Each of two identical shells covers one side of a pool robot and latches its lift-off top to the base by hand. From the floor under the robot's centre, y outward, wheels of 63 mm radius turn at x = ±137, z = 63, outside y = 141. A 50 mm wide catch on the base has its face at y = 143.4 and its underside at z = 49, rising inward by 15°. The shell is screwed to the deck at (±48, 108, 130.5) and clamped under the handles at (±97, 57, 203). It meets the middle covers at y = 93, z = 132, on a plane leaning in by 0.255. It also holds the 4 mm pivots of two end panels at (±121.6, 203.5), ending at y = 71, and stops their 5 mm tail pins at (±139, 145). A latch carries 65 N; 80,000 a year, in sun and chlorine.

ASA keeps its colour and toughness in sun, and its spring lets the latch be part of the shell. Two slits free a tab 57 mm wide, thinned from the shell's 3 mm to 2.4 mm. Its hook overlaps the catch by 2.6 mm. To open, the tab bends over about 28 mm, a strain of 1.5 x 2.4 x 2.6 / 28² = 1.2%.

The hook's tip has the catch's 15° rake, so the load draws it in. A slot under the raised thumb grip lets a blade of the mould form that face. Four small ramps below guide the hook over the catch.

The arches have a 77 mm radius, 14 mm clear of the wheels. The skin is bevelled and curved, and has twenty narrow slots.

Flat lugs with webs reach inward to the screws. Sockets take the panels' pivots, and a rib at each end meets the tail pin. All stand along y, the way the mould opens. Only the lugs' four 4.3 mm screw holes run across it, along z: each needs a sliding core in the mould, or drilling in a jig afterwards.

The model, in CadQuery:

```python
"""Side shell."""

import math
import cadquery as cq

WALL = 3
THIN = 2.5
BIG_CLEAR = 4.3
WHEEL_R = 63
AXLE_X, AXLE_Z = 137, WHEEL_R
CATCH_Y = 143.4
CATCH_Z = 49
CATCH_W = 50
CATCH_PLAY = 0.8
TAB_T = 2.4
BARB, BARB_KNEE, BARB_RAKE, HOOK_LAND = 2.6, CATCH_Y - 1, 15, CATCH_Y + 0.05  # it bears close to the tab, and its raked tip keeps it from creeping off
SEAM_Y, SEAM_Z, LEAN = 93, 132, 0.255
BAND_Y = (60, 152)  # the bevelled band round the shell runs between these planes
BAND_TOP, BAND_END, BAND_CORNER = (242.4, 470), (-111.5, 4.5, 324), 22
BAND_FALL, BAND_RAKE = 0.38, 0.88  # how its top falls and its ends draw in, a millimetre outward
SCOOP_Z = -200  # the hollow upper face and the slots lie on arcs about this height
SCOOP = ((352, 155), (374, 125.5), (452, 77))  # radius, y
SKIRT = ((144.5, 30), (149, 90), (141, 172))  # y, z of the lower face
ARCH_R, ARCH_Y, ARCH_BEVEL, SHELL_BLEND = 77, 141, 1.5, 10
FOOT_Z, SILL = 42, ((151, 126.5), (166, 138))
SLOTS, SLOT_R, SLOT_L, SLOT_W, SLOT_FIRST, SLOT_STEP = 10, 370, 11.5, 1.8, 1.6, 1.42
TAB_X, TAB_TOP, SLIT_W, TAB_WINDOW = 29.5, 76, 2, (24, 2.2)
LOW_LUG, LOW_LUG_Z, TOP_LUG, TOP_LUG_Z = (48, 108), 128, (97, 57), 200.6
KNUCKLE_Y = 64
PIVOT_X, PIVOT_Z, PIVOT_D = 121.6, 203.5, 4
TAIL_X = 130
TAIL_Z = 143
TAIL_D = 5
PANEL_SWING = 9
CAP_TOP = 270


def tan(degrees):
    return math.tan(math.radians(degrees))


def polar(radius, degrees):
    return radius * math.cos(math.radians(degrees)), radius * math.sin(math.radians(degrees))


def seam(z):
    """Half the width between the shells at a height."""
    return SEAM_Y - LEAN * (z - SEAM_Z)


def slab(x0, x1, y0, y1, z0, z1):
    return cq.Workplane(origin=(x0, y0, z0)).box(x1 - x0, y1 - y0, z1 - z0, centered=False)


def pilot(x, z, d, mouth, floor, draft=0.65):
    """A cored hole along Y with a lead-in at its mouth."""
    lead = math.copysign(0.4, floor - mouth)
    points = [(0, mouth), (d / 2 + 0.4, mouth), (d / 2, mouth + lead), (d / 2 - tan(draft) * abs(floor - mouth - lead), floor), (0, floor)]
    return cq.Workplane("XY", origin=(x, 0, z)).polyline(points).close().revolve(360, (0, 0), (0, 1))


def rib(x0, x1, z0, z1, tip, root, draft=0.6):
    """A rib along Y with these sizes at its tip, drafted toward its root."""
    grow = tan(draft) * abs(root - tip)
    return cq.Solid.makeLoft(
        [
            cq.Wire.makePolygon([cq.Vector(x0 - g, y, z0 - g), cq.Vector(x1 + g, y, z0 - g), cq.Vector(x1 + g, y, z1 + g), cq.Vector(x0 - g, y, z1 + g)], close=True)
            for g, y in ((0, tip), (grow, root))
        ],
        True,
    )


def sideways(points, x0, x1):
    """An outline of (y, z) points drawn along X."""
    return cq.Workplane("YZ", origin=(x0, 0, 0)).polyline(points).close().extrude(x1 - x0)


def between_shells(gap):
    """The room between the two seams, less a gap on each side."""
    low, high = AXLE_Z, CAP_TOP
    return sideways([(s * (seam(z) - gap), z) for s, z in ((-1, low), (1, low), (1, high), (-1, high))], -200, 200)


def crest(top, end, corner, y, floor):
    """The side outline of the top at y: a crowned roof, two curved ends and round shoulders."""
    roof, flank = cq.Vector(0, top[0] - top[1]), cq.Vector(end[0], end[1])  # centres of the arcs
    p, q = top[1] - corner, end[2] - corner
    apart = (flank - roof).Length
    along = (flank - roof).normalized()
    t = (p**2 - q**2 + apart**2) / (2 * apart)
    hub = roof + along * t + cq.Vector(along.y, -along.x) * math.sqrt(p**2 - t**2)  # centre of the shoulder

    foot = cq.Vector(end[0] + math.sqrt(end[2] ** 2 - (floor - end[1]) ** 2), floor)
    low = flank + (hub - flank).normalized() * end[2]
    high = roof + (hub - roof).normalized() * top[1]
    side = flank + ((foot - flank) + (low - flank)).normalized() * end[2]
    shoulder = hub + ((low - hub) + (high - hub)).normalized() * corner
    right = [(v.x, v.y) for v in (foot, side, low, shoulder, high)]
    left = [(-u, v) for u, v in right]
    return (
        cq.Workplane("XZ", origin=(0, y, 0))
        .moveTo(*left[0])
        .lineTo(*right[0])
        .threePointArc(right[1], right[2])
        .threePointArc(right[3], right[4])
        .threePointArc((0, top[0]), left[4])
        .threePointArc(left[3], left[2])
        .threePointArc(left[1], left[0])
        .close()
        .val()
    )


def rake(y):
    """The height of the catch's underside, which rises inward from its knee."""
    return CATCH_Z + (BARB_KNEE - y) * tan(BARB_RAKE)


def nearest(shapes, point):
    """The one of these shapes that lies closest to a point."""
    vertex = cq.Vertex.makeVertex(*point)
    return min(shapes, key=lambda shape: shape.distance(vertex))


def shell_body(inset):
    """The side shell as a solid: a bevelled band, a hollow upper face, a crowned lower face and two bevelled wheel arches."""
    body = slab(-219, 219, 50, 160, 25, 250)

    scoop = [(y - k * inset, SCOOP_Z + r - m * inset) for (r, y), k, m in zip(SCOOP, (0.5, 0.67, 0.93), (0.87, 0.74, 0.37))]
    body = body.cut(
        cq.Workplane("YZ")
        .moveTo(*scoop[0])
        .threePointArc(scoop[1], scoop[2])
        .lineTo(170, scoop[2][1])
        .lineTo(170, scoop[0][1])
        .close()
        .revolve(360, (0, SCOOP_Z), (1, SCOOP_Z))
    )

    skirt = [(y - inset, z) for y, z in SKIRT]
    body = body.cut(
        cq.Workplane("YZ", origin=(-220, 0, 0))
        .moveTo(*skirt[0])
        .threePointArc(skirt[1], skirt[2])
        .lineTo(170, skirt[2][1])
        .lineTo(170, 20)
        .lineTo(skirt[0][0], 20)
        .close()
        .extrude(440)
    )
    body = body.newObject([nearest(body.edges("%BSPLINE").vals(), (0, *SKIRT[2]))]).fillet(SHELL_BLEND - inset)

    outlines = []
    for y in BAND_Y:
        out = y - BAND_Y[0]
        outlines.append(crest((BAND_TOP[0] - BAND_FALL * out - 1.05 * inset, BAND_TOP[1]), (BAND_END[0] - BAND_RAKE * out, BAND_END[1], BAND_END[2] - 1.25 * inset), BAND_CORNER - inset, y, 31 - inset))
    body = body.intersect(cq.Workplane(obj=cq.Solid.makeLoft(outlines, True)))

    low = ARCH_Y - 8 - 1.2 * inset
    for x in (-AXLE_X, AXLE_X):
        arch = cq.Solid.makeCone(ARCH_R - 8 * ARCH_BEVEL, ARCH_R + 16 * ARCH_BEVEL, 24, cq.Vector(x, low, AXLE_Z), cq.Vector(0, 1, 0))
        body = body.cut(cq.Workplane(obj=arch))
    edges = body.edges().vals()
    return body.newObject([nearest(edges, (side * 54, *SKIRT[1])) for side in (-1, 1)]).fillet(SHELL_BLEND - 2 - inset)


def outward(outline, y0, y1, draft=0.6):
    """An (x, z) outline at y0, drawn along Y to y1 and narrowing on the way."""
    solid = outline.extrude(abs(y1 - y0), taper=draft)
    if y1 > y0:
        solid = solid.mirror("XY")
    return solid.rotate((0, 0, 0), (1, 0, 0), 90).translate((0, y0, 0))


def slot(x, z, length, width):
    """The outline of an upright slot."""
    r = width / 2
    h = length / 2 - r
    return (
        cq.Workplane()
        .moveTo(x + r, z - h)
        .lineTo(x + r, z + h)
        .threePointArc((x, z + h + r), (x - r, z + h))
        .lineTo(x - r, z - h)
        .threePointArc((x, z - h - r), (x + r, z - h))
        .close()
    )


def shell_trim():
    """The shell's lower edge as a cutter along Y: the sills, the wheel arches and the foot."""
    sill, tip = SILL
    angle = math.degrees(math.asin((FOOT_Z - AXLE_Z) / ARCH_R))
    arch = [(AXLE_X - polar(ARCH_R, a)[0], AXLE_Z + polar(ARCH_R, a)[1]) for a in (angle, 25, 68)]
    left = [(-x, z) for x, z in arch]
    outline = (
        cq.Workplane()
        .moveTo(*left[0])
        .lineTo(*arch[0])
        .threePointArc(arch[1], arch[2])
        .lineTo(*sill)
        .lineTo(*tip)
        .lineTo(tip[0], CAP_TOP)
        .lineTo(-tip[0], CAP_TOP)
        .lineTo(-tip[0], tip[1])
        .lineTo(-sill[0], sill[1])
        .lineTo(*left[2])
        .threePointArc(left[1], left[0])
        .close()
    )
    face = cq.Face.makeFromWires(outline.val())
    for (x, z), radius in ((arch[0], 14), (arch[2], 20), (sill, 8)):
        corners = face.Vertices()
        face = face.fillet2D(radius, [nearest(corners, (side * x, z, 0)) for side in (-1, 1)])
    return outward(cq.Workplane(obj=face), BAND_Y[0] - 5, BAND_Y[1] + 5)


def shell_lug(x, y, z, root):
    """A flat tongue from the shell's wall, with a web along each edge."""
    draft = 0.55
    tongue = cq.Workplane().moveTo(x, z + THIN / 2).rect(15, THIN + 2 * tan(draft) * (root - y - 2))
    lug = outward(tongue, root, y - 6, draft)
    for side in (-1, 1):
        web = cq.Workplane().moveTo(x + side * 7.5, z + 6).rect(2.4, 13.2)
        lug = lug.union(outward(web, root, y - 6))
    return lug


def tab_relief():  # thins the latch tab, so that a finger can pull it
    return shell_body(TAB_T).intersect(slab(-TAB_X, TAB_X, 135, 160, FOOT_Z - 2, TAB_TOP - 1))


def hook_window():
    """The slot under the thumb grip, through which the mould forms the hook's raked face."""
    (wide, high), tip, root = TAB_WINDOW, CATCH_Y - BARB, CATCH_Z - CATCH_PLAY
    blade = sideways([(tip, rake(tip) - CATCH_PLAY), (BARB_KNEE, root), (HOOK_LAND, root), (150, root - 0.2), (150, root + high + 0.2), (tip, root + high)], -wide, wide)
    return blade.intersect(cq.Workplane(obj=rib(-wide / 2, wide / 2, FOOT_Z, TAB_TOP, tip, 150, 3)))


def tail_stop():
    """Where the front of a panel's tail pin lies at the end of the swing."""
    x, z = TAIL_X - PIVOT_X, TAIL_Z - PIVOT_Z
    cos, sin = polar(1, PANEL_SWING)
    return PIVOT_X + x * cos - z * sin + TAIL_D / 2, PIVOT_Z + x * sin + z * cos


middle = shell_body(WALL / 2)
within = middle.union(between_shells(0))

shell = shell_body(0).cut(shell_body(WALL)).cut(tab_relief()).cut(between_shells(0)).intersect(shell_trim())

cutter = outward(slot(0, SLOT_R, SLOT_L, SLOT_W + 0.4), 150, 112)
for s in (-1, 1):
    for k in range(SLOTS):
        shell = shell.cut(cutter.rotate((0, 0, 0), (0, 1, 0), s * (SLOT_FIRST + k * SLOT_STEP)).translate((0, 0, SCOOP_Z)))

for x in (-TAB_X, TAB_X):
    shell = shell.cut(outward(slot(x, (TAB_TOP + 30) / 2, TAB_TOP - 30, SLIT_W), 152, 138))

# a raised thumb grip on the tab
grip = cq.Workplane().polyline([(-14, 53), (0, 59), (14, 53), (14, 55.5), (0, 61.5), (-14, 55.5)]).close()
shell = shell.union(outward(grip, 146.2, 148.6, 5))

tip, land, skin = CATCH_Y - BARB, HOOK_LAND, CATCH_Y + 1.5  # the land above the barb lies on the base's catch
root, half = CATCH_Z - CATCH_PLAY, CATCH_W / 2 - 4
shell = shell.union(sideways([(tip, root), (tip, root - 1.6), (skin, root - 1.8), (skin + 0.6, root + 2.1), (land, root + 2), (land, root)], -half, half))
shell = shell.union(sideways([(tip, root), (tip, rake(tip) - CATCH_PLAY), (BARB_KNEE, root)], -TAB_WINDOW[0] / 2, TAB_WINDOW[0] / 2))
shell = shell.cut(hook_window())

ramp = sideways([(tip, root - 1), (tip, root - 1.6), (skin - 1, FOOT_Z + 1.1), (skin, FOOT_Z + 1.1), (skin, root - 1)], -CATCH_W, CATCH_W)
for x in (-18, -6, 6, 18):  # lead-in
    shell = shell.union(ramp.intersect(cq.Workplane(obj=rib(x - 0.7, x + 0.7, FOOT_Z, CATCH_Z, tip - 1, skin + 1))))

x, z = tail_stop()
stop = middle.intersect(cq.Workplane(obj=rib(x + 0.04, x + 14, z - 1.4, z + 1.4, seam(z) + 0.7, 104)))  # ends a panel's swing
shell = shell.union(stop).union(stop.mirror("YZ"))

for side in (-1, 1):  # lugs and the sockets for the panels' pivots
    socket = cq.Workplane().moveTo(side * PIVOT_X, PIVOT_Z).circle(4.1)
    shell = (
        shell.union(shell_lug(side * LOW_LUG[0], LOW_LUG[1], LOW_LUG_Z, 148).intersect(within))
        .union(shell_lug(side * TOP_LUG[0], TOP_LUG[1], TOP_LUG_Z, 102).intersect(within))
        .union(outward(socket, 95, KNUCKLE_Y - 0.4).intersect(within))
    )
    for (x, y), z in ((LOW_LUG, LOW_LUG_Z), (TOP_LUG, TOP_LUG_Z)):
        shell = shell.cut(cq.Workplane(origin=(side * x, y, z - 1)).circle(BIG_CLEAR / 2).extrude(5))
    shell = shell.cut(pilot(side * PIVOT_X, PIVOT_Z, PIVOT_D + 0.4, KNUCKLE_Y - 0.4, 78))

result = shell
```
